Stackable battery boxes, 2,000 a year, need a seat for a removable lid 2 mm thick that lies flush with the wall tops at 250 mm. Taking x from the middle, y from the front face and heights from the underside, the seat fits between side walls 437 apart, from the front panel's back at y 2 to the rear wall at 743.5, and takes M4 lid screws at x ±208, y 15, 190, 372, 528 and 688, and at x ±54, y 14 and 735. Cups in the lid, 28.6 across and 14 high from its top face, hang down at x ±195, y 68 and 721 and hold the feet of the next box, two boxes above press on the lid with 2.5 kN, at first through these four cups, and cells are loaded from above into a space 378 wide between y 110 and 695.

The lid must be held all round while the middle stays open for the cells. A flat ring of 2 mm DC01, laser cut in one piece, does both. Its top lies at 248 mm, so the lid ends flush, and its side and rear edges are welded to the walls, which take the stack's weight.

The opening is 392 mm wide, 7 mm more than the cell space on each side. The side strips are 22.5 mm wide and hold ten of the screws. The end strips are only 12 mm, too narrow for the screws at x ±54, so a tab widens them there.

Each cup passes a 30 mm socket with 0.7 mm of play all round. The sockets reach further in than the side strips, so round ears of 27 mm radius leave 12 mm of steel on the inner side. How far these ears bend while the feet settle is to be tested.

The fourteen screw holes are 5.4 mm, for self-clinching nuts, as 2 mm of sheet would hold only three turns of M4.

The model, in CadQuery:

```python
"""Rim. Seat of the lid, with sockets for the feet of the next box.
x and y run as in the case; z = 0 is the rim's underside, 246 above the case's."""

import cadquery as cq

WIDTH = 440
LENGTH = 745
SHEET = 1.5
PANEL_T = 2
INNER_W, REAR_Y = WIDTH - 2 * SHEET, LENGTH - SHEET
CLINCH = {4: (5.4, 7.9, 2), 5: (6.4, 8.7, 2), 6: (8.7, 11, 4), 8: (10.5, 12.7, 5.5)}  # clinch nuts: hole, body, height
RIM_SIDE = 22.5
RIM_END = 12
SOCKET_D, EAR_R = 30, 27
RIM_TABS = [(x, y) for x in (-54, 54) for y in (14, LENGTH - 10)]
LID_SCREWS = [(x, y) for x in (-208, 208) for y in (15, 190, 372, 528, 688)] + RIM_TABS
MEMBER_Y = (68, 721)
SOCKETS = [(x, y) for x in (-195, 195) for y in MEMBER_Y]

middle, length, opening = (0, (PANEL_T + REAR_Y) / 2), REAR_Y - PANEL_T, INNER_W - 2 * RIM_SIDE
corners = [(x, PANEL_T + RIM_END) for x in (-opening / 2, opening / 2)]

outline = cq.Workplane("XY").pushPoints([middle]).rect(INNER_W, length).extrude(PANEL_T)
ears = cq.Workplane("XY").pushPoints(SOCKETS).circle(EAR_R).extrude(PANEL_T)
tabs = cq.Workplane("XY").pushPoints(RIM_TABS).rect(30, 14).extrude(PANEL_T).edges("|Z").fillet(1)
gussets = cq.Workplane("XY").pushPoints(corners).rect(60, 18).extrude(PANEL_T).edges("|Z").fillet(1)

rim = (
    cq.Workplane("XY")
    .pushPoints([middle])
    .rect(INNER_W, length)
    .rect(opening, length - 2 * RIM_END)
    .extrude(PANEL_T)
    .union(ears)
    .union(tabs)
    .union(gussets)
    .intersect(outline)
)
rim = rim.faces(">Z").workplane(origin=(0, 0, 0)).pushPoints(SOCKETS).hole(SOCKET_D)
rim = rim.faces(">Z").workplane(origin=(0, 0, 0)).pushPoints(LID_SCREWS).hole(CLINCH[4][0])

result = rim
```
